A driverless forklift needs a low guard round its flanks and tail, as the backing for a touch-sensitive rubber edge. Distances run from front axle, centreline and floor, in mm.

- Six screwed tabs carry it from below, 450, 885 and 1,320 back on each side, their top faces at 115.
- Body sides at ±552. Front tyres reach 560 out and 229 back. At this height the tail ends about 1,635 back.
- Rubber edge: 36 high, 22 deep, glued along the whole outer face.
- Each rear corner carries a 5 mm plate under a laser scanner, centred 1,738 back and 532 out, whose body begins at 178.
- Truck width over everything: 1,350 at most.
- Behind the last tabs it stands free, and must not fold under 10 kN at mid-tail, about twice the drives' rated push. A lasting bend is allowed.
- 200 a year.

The rubber edge needs an unbroken face, so the guard is one rectangular tube bent into a U. It lies 50.8 mm high and 25.4 mm deep: high enough for the 36 mm edge, slim enough for the width limit, and with its top at 166 mm it leaves room for corner plate and scanner.

The two bends have a 100 mm centreline radius, four times the tube's depth, taken over its easy side.

The free tail sets wall and steel. It spans 1,140 mm between the legs, and folds when its middle and both corners yield right through. With a 4.76 mm wall the tube's plastic modulus is 5,140 mm³ that way, so S355 folds at 8 × 355 × 5,140 / 1,140 = 12.8 kN. S235 would fold at 8.5 kN.

The legs run 5 mm outside the body and begin 300 mm behind the axle, 71 mm clear of the tyres. The tail's centreline lies 1,800 mm back, so that the scanners fit inside the rubber edge's outline.

CAD program (CadQuery, mm):

```python
"""Bumper."""

import cadquery as cq

T5 = 4.76
BELLY_Z = 115
BUMPER_Y = 570
BUMPER_X = (300, 1800)
BUMPER_R = 100
BUMPER_TUBE = (25.4, 50.8)
BUMPER_WALL, BUMPER_TOP = T5, BELLY_Z + BUMPER_TUBE[1]

BUMPER_START = cq.Plane(
    origin=(BUMPER_X[0], -BUMPER_Y, (BELLY_Z + BUMPER_TOP) / 2),
    xDir=(0, 1, 0),
    normal=(1, 0, 0),
)


def bumper_path():
    return (
        cq.Workplane("XY", origin=(0, 0, BUMPER_START.origin.z))
        .moveTo(BUMPER_X[0], -BUMPER_Y)
        .lineTo(BUMPER_X[1] - BUMPER_R, -BUMPER_Y)
        .tangentArcPoint((BUMPER_X[1], -BUMPER_Y + BUMPER_R), relative=False)
        .lineTo(BUMPER_X[1], BUMPER_Y - BUMPER_R)
        .tangentArcPoint((BUMPER_X[1] - BUMPER_R, BUMPER_Y), relative=False)
        .lineTo(BUMPER_X[0], BUMPER_Y)
        .wire()
    )


def rounded_bar(width, height, radius):
    """A bar of rounded rectangular section along the bumper's path."""
    return (
        cq.Workplane(BUMPER_START)
        .rect(width - 2 * radius, height - 2 * radius)
        .offset2D(radius)
        .sweep(bumper_path())
    )


outside = rounded_bar(*BUMPER_TUBE, 1.5 * BUMPER_WALL)
inside = rounded_bar(BUMPER_TUBE[0] - 2 * BUMPER_WALL, BUMPER_TUBE[1] - 2 * BUMPER_WALL, 0.5 * BUMPER_WALL)

result = outside.cut(inside)
```
